This part closes the open end of a hydraulic cylinder, guides the rod and keeps oil in and dirt out. Lengths are from the cylinder's base pin.

- Rod: 40 mm, chromed.
- Barrel: 70 mm bore up to 416 mm, M76 x 2 thread from 426 mm to its mouth at 451 mm, 85 mm outside.
- An 8 mm oil port enters the barrel at 396 mm and must stay open to the piston side.
- The piston comes as far as 385 mm.
- With the rod fully in, the weld on its eye reaches back to about 465 mm.
- Pressure 250 bar, which pushes the part outward with 65 kN.
- Side loads on the rod; mud and grit on it.
- Seals must be changeable in a workshop, with standard housings.
- 150 a year.

The port lies where the gland must begin, so its inner end is a 56 mm nose from 390 to 403 mm. That leaves a 7 mm ring of space for the oil. Behind it, a 69.94 mm land centres the gland in the bore and carries the O-ring groove, which is 5.4 mm wide to take a back-up ring as well.

In the bore, two 10 mm guide grooves lie 48 mm apart to take side load. Between them are a buffer ring and the rod seal, and a wiper sits at the mouth. The bore itself is 40.4 mm, so the rod runs on the guides only.

About 18 mm of thread holds the 65 kN. With half of it as shear area that is 31 MPa, which ductile iron carries easily, and it turns to clean groove edges. Bore, grooves and land are cut in one chucking to keep them concentric.

The 85 mm head seats on the barrel and ends at 462 mm. Two 6 mm holes in it take a pin spanner.

The part in CadQuery (millimetres):

```python
"""Gland."""

import math
import cadquery as cq

LEAD = 1
BORE, BARREL_D, ROD_D = 70, 85, 40
PISTON_TO = 116
FULL_STROKE = 274                       # 5 more than the cylinder uses, so that the piston never strikes the gland
GLAND_FROM = PISTON_TO + FULL_STROKE
GLAND_NOSE_D = 56
GLAND_LAND = 403
GLAND_STEP = 427
GLAND_THREAD_D = 76
BARREL_TO = 451
GLAND_TO = 462
GLAND_BORE = 40.4
RELIEF = 4.15
GLAND_RING = (407, 5.4, 65.2)
GLAND_GUIDES = [(394, 10, 43), (442, 10, 43)]
BUFFER, ROD_SEAL, WIPER = (410, 4.2, 50.7), (427, 8, 50), (455, 5, 48)  # ISO 7425-2, 5597 and 6195 A
WIPER_MOUTH = 45.5
SPANNER_R, SPANNER_D, SPANNER_L = 33, 6, 7
SLIP = 0.06


def turned(points):
    """A solid of revolution about z, from its half section as (diameter, z)."""
    return (
        cq.Workplane("XZ")
        .polyline([(d / 2, z) for d, z in points])
        .close()
        .revolve(360, (0, 0), (0, 1))
    )


def groove(row, other):
    """The room of a groove, from its floor to another diameter."""
    z, width, floor = row
    return turned([(floor, z), (other, z), (other, z + width), (floor, z + width)])


def drilling(at, d, depth):
    """The room that a drill leaves going down from a point, full size to depth; 140 degrees at its point."""
    tip = d / 2 / math.tan(math.radians(70))
    return turned([(0, 0), (d, 0), (d, -depth), (0, -depth - tip)]).translate(at)


GLAND_RELIEF = (BARREL_TO - RELIEF, RELIEF, GLAND_THREAD_D - 3)


def gland_outside():
    land, d = BORE - SLIP, GLAND_THREAD_D
    return [(GLAND_NOSE_D - 2 * LEAD, GLAND_FROM), (GLAND_NOSE_D, GLAND_FROM + LEAD), (GLAND_NOSE_D, GLAND_LAND), (land - 2 * LEAD, GLAND_LAND), (land, GLAND_LAND + LEAD),
            (land, GLAND_STEP), (d - 3, GLAND_STEP), (d, GLAND_STEP + 1.5), (d, BARREL_TO), (BARREL_D, BARREL_TO), (BARREL_D, GLAND_TO - 2), (BARREL_D - 4, GLAND_TO)]


def gland_inside():
    return [(WIPER_MOUTH + LEAD, GLAND_TO), (WIPER_MOUTH, GLAND_TO - LEAD / 2), (WIPER_MOUTH, WIPER[0] + LEAD), (GLAND_BORE, WIPER[0] + LEAD),
            (GLAND_BORE, GLAND_FROM + LEAD), (GLAND_BORE + 2 * LEAD, GLAND_FROM)]


piece = turned(gland_outside() + gland_inside())
for row in (GLAND_RING, GLAND_RELIEF):
    piece = piece.cut(groove(row, 2 * BARREL_D))
for row in (*GLAND_GUIDES, BUFFER, ROD_SEAL, WIPER):
    piece = piece.cut(groove(row, ROD_D / 2))
for side in (1, -1):  # for a pin spanner
    piece = piece.cut(drilling((side * SPANNER_R, 0, GLAND_TO), SPANNER_D, SPANNER_L))

result = piece
```
